Design a 24-tooth, module 1 gear for a brick-built toy. It is used seven times in each rover, 140,000 a year in all.

It meshes with its own kind at 24 mm, and with an 8-tooth pinion at anything from 15.7 to 16.3 mm, because the brick grid sets the centres. The pinion's teeth are 1.6 thick at the pitch circle, tip radius 5.15, root radius 2.8, face 5.6.

It sits on a cross axle, 4.8 over arms 1.8 thick, and goes on and off by hand. Along the axle it has 8 mm, between a brick's face and the next hub, and its ends take the thrust. The brick's face has a 6.2 counterbore round the axle, which the gear's end must span. Children also fix 4.8 pins to it, at the four points 4 mm either way from the axis.

At stall it carries 150 N·mm, dry, at up to 33 rpm.

The spread of centres decides the teeth. At 1.2 thick they leave about 0.12 backlash with the pinion at 15.7. A tip radius of 12.8 clears the pinion's root by 0.1 there, and still overlaps its teeth by 1.6 at 16.3.

150 N·mm at 12 mm radius is 12.5 N. Taken at the tip of one tooth, 1.35 thick at the root and 3.8 wide, it gives about 26 MPa. Acetal stands that and runs dry. At this volume it is injection moulded.

A 1.4 web joins rim and hub. Four bosses with 4.9 holes take the pins. They are 0.4 shorter than the 7.8 hub at each end, so only the hub rubs.

The cross hole grips on a 1.2 ring in the middle, 0.02 tight, and opens toward both ends. A 1 mm slot across the hub lets it spring on the axle.

The part in CadQuery (millimetres):

```python
"""Gear 24."""

import math
import cadquery as cq

PITCH = 8
GAP = 0.1  # each side of a brick stands back from the grid
GRIP = 0.02  # interference of studs and axles, which go on and off by hand; the moulds are tuned to it
HOLE_D = 4.9  # round hole for a pin
DRAFT = 0.6
EDGE = 0.15
LEAD_IN = 0.3
AXLE_D = 4.8
AXLE_ARM = 1.8
FLANK_LEAD = 0.2  # lead-in on each flank of an axle's nose and of a cross hole's mouth
AXLE_SEAT = 1.2  # width of the ring that grips in a cross hole
MODULE = 1
PRESSURE_ANGLE = 20
GEAR_TEETH = 24
TOOTH = {GEAR_TEETH: (1.2, 12.8, 10.4)}  # thickness, tip and root radius; 8 and 24 teeth run at the grid's 15.7 to 16.3
GEAR_FACE = 3.8
GEAR_HUB_L = 7.8
GEAR_HUB_D = 6.8
GEAR_RIM_D = 18.8
GEAR_WEB = 1.4
GEAR_BOSS_D, GEAR_BOSS_L = 6.6, 7  # shorter than the hub, which takes the thrust
GEAR_MARK_D = 1.6
GEAR_SLOT = 1
GEAR_SLOT_R = 7.6
GEAR_SLOT_END = 1.6


def cross(z, d=AXLE_D, arm=AXLE_ARM):
    r, a = d / 2, arm / 2
    tip = math.sqrt(r**2 - a**2)
    return (
        cq.Workplane("XY", origin=(0, 0, z))
        .moveTo(tip, -a)
        .threePointArc((r, 0), (tip, a))
        .lineTo(a, a)
        .lineTo(a, tip)
        .threePointArc((0, r), (-a, tip))
        .lineTo(-a, a)
        .lineTo(-tip, a)
        .threePointArc((-r, 0), (-tip, -a))
        .lineTo(-a, -a)
        .lineTo(-a, -tip)
        .threePointArc((0, -r), (a, -tip))
        .lineTo(a, -a)
        .close()
    )


def cross_hole(body, end, high=AXLE_SEAT / 2, grip=GRIP):
    """Seat of a cross axle: the flanks carry the torque, a ring in the middle grips the arms' tips, and the rest widens by the draft to a flared mouth."""
    seat = cross(-high, AXLE_D - grip).extrude(2 * high)
    wider = 2 * (end - high) * math.tan(math.radians(DRAFT))
    sections = [
        (high, AXLE_D - grip, AXLE_ARM),
        (end - LEAD_IN, AXLE_D + wider, AXLE_ARM + wider),
        (end, AXLE_D + wider + GAP / 2, AXLE_ARM + wider + 2 * FLANK_LEAD),
    ]
    mouth = cq.Workplane(obj=cq.Solid.makeLoft([cross(z, d, arm).val() for z, d, arm in sections], True))
    return body.cut(seat).cut(mouth).cut(mouth.mirror("XY"))


def teeth(count):
    """Outline of an involute gear with a tooth on +x."""
    thick, tip, root = TOOTH[count]
    base = count * MODULE / 2 * math.cos(math.radians(PRESSURE_ANGLE))
    involute = lambda a: math.tan(a) - a
    half = lambda r: thick / (count * MODULE) + involute(math.radians(PRESSURE_ANGLE)) - involute(math.acos(min(1, base / r)))
    polar = lambda r, a: (r * math.cos(a), r * math.sin(a))
    radii, step = [base + (tip - base) * (k / 3) ** 1.5 for k in range(4)], 2 * math.pi / count
    outline = cq.Workplane("XY").moveTo(*polar(root, -half(base)))
    for k in range(count):
        a = k * step
        outline = (
            outline.lineTo(*polar(base, a - half(base)))
            .spline([polar(r, a - half(r)) for r in radii[1:]], includeCurrent=True)
            .lineTo(*polar(tip, a + half(tip)))
            .spline([polar(r, a + half(r)) for r in radii[-2::-1]], includeCurrent=True)
            .lineTo(*polar(root, a + half(base)))
            .threePointArc(polar(root, a + step / 2), polar(root, a + step - half(base)))
        )
    return outline.close()


end = GEAR_HUB_L / 2
gear = teeth(GEAR_TEETH).extrude(GEAR_FACE / 2).union(teeth(GEAR_TEETH).extrude(-GEAR_FACE / 2))

recess = (
    cq.Workplane("XY", origin=(0, 0, GEAR_WEB / 2))
    .circle(GEAR_RIM_D / 2)
    .extrude((GEAR_FACE - GEAR_WEB) / 2, taper=-5)
)
gear = gear.cut(recess).cut(recess.mirror("XY"))

gear = gear.union(cq.Workplane("XY").cylinder(GEAR_HUB_L, GEAR_HUB_D / 2))
gear = gear.union(cq.Workplane("XY").rarray(PITCH, PITCH, 2, 2).cylinder(GEAR_BOSS_L, GEAR_BOSS_D / 2))
gear = gear.cut(cq.Workplane("XY").rarray(PITCH, PITCH, 2, 2).cylinder(GEAR_HUB_L, HOLE_D / 2))
gear = cross_hole(gear, end)

gear = gear.cut(cq.Workplane("XY").box(2 * GEAR_SLOT_R, GEAR_SLOT, GEAR_HUB_L))  # lets the hub spring on its axle
gear = gear.cut(
    cq.Workplane("XY")
    .pushPoints([(-GEAR_SLOT_R, 0), (GEAR_SLOT_R, 0)])
    .cylinder(GEAR_HUB_L, GEAR_SLOT_END / 2)
)

# shallow dimples in the web
gear = gear.cut(
    cq.Workplane("XY", origin=(0, 0, GEAR_WEB / 2 - EDGE))
    .pushPoints([(0, -GEAR_SLOT_R), (0, GEAR_SLOT_R)])
    .circle(GEAR_MARK_D / 2)
    .extrude(EDGE)
)

result = gear
```
